A bellows on the back of a glove's finger ends in a closed tip, and this part anchors that tip to the strip below. Measure from the plane where the folds end, and from the cloth. The neck behind the tip is 13.4 mm in diameter, its axis 13 mm up; a soft bead of 14.6 mm begins 2 mm ahead of the plane, and the closed end reaches 7.6 mm. The thrust is 26 N forward at the peak, and 12 N backward under vacuum. The strip's soft socket has its floor at 1 mm and an opening 16.1 mm wide, from the plane to 10 mm. At its rear are two pockets at the outer edges, each 4.6 mm wide and 2.6 mm deep; in its front wall is an undercut 6.1 mm wide and 0.85 mm deep. All three run through the floor, from the cloth up to a roof at 2.7 mm; the front edge of the pockets' roof is bevelled by 0.4 mm. 100,000 a year, at most 26 mm tall.

The thrust acts 12 mm above the socket's floor, so the cap wants to tip forward. Two heels, 2.5 mm long and 1.6 mm thick, reach into the rear pockets and hold it down there, while its toe presses on the floor. Their roots are rounded to 0.8 mm because the lift bends them. Under vacuum the cap tips the other way, and a hook 0.8 mm proud on the toe holds in the front undercut. It goes in heels first and is rocked down.

Round the bellows it is a frame in ABS, 10 mm long and 16 mm wide, open at both sides. Rear and front walls are 1.9 mm thick. The soft bead is pushed through a 13.4 mm hole in the rear wall and springs out behind it; the closed end then has 0.5 mm to the front wall.

The open sides let the mould's halves meet in the window. One slide cores the neck's hole and the gap between the heels.

The part in build123d (millimetres):

```python
"""Tip cap. A frame, open at both sides, round the blind end of the bellows; x = 0 is its rear face.

It stands on the floor of its socket: the thrust presses its toe on that floor, and its heels up under the socket's roof.
The hook on its toe snaps under the socket's front wall, and holds it down under vacuum."""

from build123d import *

NECK_D = 13.4
AXIS_HEIGHT = 13  # over the fabric
COLLAR_WIDTH = 16
COLLAR_HEIGHT = 21.5
COLLAR_CROWN = 9
COLLAR_SHOULDER = 5
COLLAR_WALL = 1.2
HOOK = 0.8
HOOK_HEIGHT = 1.6
CAP_LENGTH = 10
CAP_WALL = 1.9
CAP_NOSE_R = 3.5
CAP_HEEL = (2.5, 4.5, 1.6)  # length, width and thickness of the two that lie under the socket's roof
HEEL_R = 0.8
CAP_TOE = 6  # width of the hook under the socket's front wall
LEAD_IN = 0.4
TIP_FLOOR = 1


def crown_outline():
    """Half of the cap's faceted top, as (y, z) from the side up to the middle."""
    return [(COLLAR_WIDTH / 2, COLLAR_HEIGHT - COLLAR_SHOULDER), (COLLAR_CROWN / 2, COLLAR_HEIGHT), (0, COLLAR_HEIGHT)]


def port(d, depth, past=1):
    """A hole with a lead-in, along x into the face at x = 0; past is how far it stands out of that face."""
    with BuildPart() as hole:
        with BuildSketch():
            with BuildLine():
                Polyline((-depth, 0), (-depth, d / 2), (-LEAD_IN, d / 2), (0, d / 2 + LEAD_IN), (past, d / 2 + LEAD_IN), (past, 0), close=True)
            make_face()
        revolve(axis=Axis.X)
    return hole.part


def cap_port(past=1):
    return Pos(0, 0, AXIS_HEIGHT) * Rot(0, 0, 180) * port(NECK_D, CAP_WALL + 1, past)


def heel_gap(past=1):
    """The room between the tip cap's two heels; past is how far it stands out behind them."""
    with BuildPart() as gap:
        Box(CAP_HEEL[0] + past, COLLAR_WIDTH - 2 * CAP_HEEL[1], AXIS_HEIGHT, align=(Align.MAX, Align.CENTER, Align.MIN))
    return gap.part


length, _, thick = CAP_HEEL
height, hook = COLLAR_HEIGHT - TIP_FLOOR, TIP_FLOOR + HOOK_HEIGHT
with BuildPart() as cap:
    with BuildSketch(Plane.XZ) as frame:
        with Locations((0, TIP_FLOOR)):
            Rectangle(CAP_LENGTH, height, align=Align.MIN)
        fillet(frame.vertices().sort_by_distance((CAP_LENGTH, COLLAR_HEIGHT, 0))[0], CAP_NOSE_R)
        with Locations((0, TIP_FLOOR)):
            Rectangle(length, thick, align=(Align.MAX, Align.MIN))
        fillet(frame.vertices().sort_by_distance((0, TIP_FLOOR + thick, 0))[0], HEEL_R)
    extrude(amount=COLLAR_WIDTH / 2, both=True, taper=0.6)
    add(heel_gap(), mode=Mode.SUBTRACT)
    with BuildSketch(Plane.XZ):
        Polygon((CAP_LENGTH - 1, TIP_FLOOR + 0.1), (CAP_LENGTH - 0.1, TIP_FLOOR + 0.1), (CAP_LENGTH + HOOK, hook - 0.4), (CAP_LENGTH + HOOK, hook), (CAP_LENGTH - 1, hook), align=None)
    extrude(amount=CAP_TOE / 2, both=True)
    with BuildSketch(Plane.XZ) as window:
        with Locations((CAP_WALL, TIP_FLOOR + CAP_WALL)):
            Rectangle(CAP_LENGTH - 2 * CAP_WALL, height - CAP_WALL - COLLAR_WALL, align=Align.MIN)
        fillet(window.vertices().sort_by_distance((CAP_LENGTH, COLLAR_HEIGHT, 0))[0], CAP_NOSE_R - CAP_WALL)
        fillet(window.vertices().group_by(Axis.Y)[0], 1)
    extrude(amount=COLLAR_WIDTH, both=True, taper=-0.6, mode=Mode.SUBTRACT)
    with BuildSketch(Plane.YZ):
        with BuildLine():
            Polyline((0, -1), (COLLAR_WIDTH / 2, -1), *crown_outline()[:2], (COLLAR_CROWN / 2, COLLAR_HEIGHT + 1), (0, COLLAR_HEIGHT + 1), close=True)
        make_face()
        mirror(about=Plane.YZ)
    extrude(amount=2 * CAP_LENGTH, both=True, mode=Mode.INTERSECT)
    add(cap_port(), mode=Mode.SUBTRACT)

result = cap.part
```
